Design the seal under a service flap on the sloping top of an outdoor robot. The breaker and fuses lie right below it, so rain must stay out, also after the flap has been opened many times.

Sizes are from the middle of the flap:

- The flap is a flat plate, 240 × 120 mm, with corners of 9 mm radius.
- The opening below it is 200 × 84 mm, with corners of 6 mm radius.
- Four screws at x ±80, y ±51 mm pull the flap down on metal standoffs. These are 7.1 mm across and hold it 3 mm above the top.
- The flap is only 2 mm thick, so the seal must press softly.
- The seal stays on the robot when the flap is off, and must not show beyond the flap's edge.

Sixty are needed a year.

The standoffs fix the gap at 3 mm, so the seal only has to fill it with a light, steady pressure. Closed-cell foam does that and soaks up no water. Sheet of 4 mm is squeezed by a quarter. Because the standoffs stop the flap, a technician can't crush the foam by overtightening.

I cut it as one closed frame, since strips would leave four joints to leak. Its outside follows the flap and its inside the opening, which gives lands 20 mm wide at the ends and 18 mm along the sides.

The standoffs pass through holes of 7.5 mm, 0.4 mm wider than they are. The holes lie in the middle of the long lands, with 5.25 mm of foam on each side. So water that creeps in round a standoff still meets foam before the opening. The frame is glued to the robot's top.

The model, in build123d:

```python
"""Flap gasket."""

from functools import cache
from build123d import *

SIDES = (1, -1)
DECK_STANDOFF_HOLE = 7.1


def grid(x, y):
    return [(i * x, j * y) for i in SIDES for j in SIDES]


FLAP = (240, 120)
FLAP_OPENING = (200, 84)
FLAP_FOAM = 4
FLAP_SCREWS = grid(80, 51)


def rod(d, z0, z1, at=(0, 0)):
    return Solid.make_cylinder(d / 2, abs(z1 - z0), Plane((at[0], at[1], min(z0, z1))))


def holes(points, d, z0, z1, plane=Plane.XY):
    add([plane.location * rod(d, z0, z1, p) for p in points], mode=Mode.SUBTRACT)


@cache
def make_flap_gasket():
    with BuildPart() as gasket:
        with BuildSketch():
            RectangleRounded(*FLAP, 9)
            RectangleRounded(*FLAP_OPENING, 6, mode=Mode.SUBTRACT)
        extrude(amount=FLAP_FOAM)
        holes(FLAP_SCREWS, DECK_STANDOFF_HOLE + 0.4, 0, FLAP_FOAM)
    return gasket.part


result = make_flap_gasket()
```
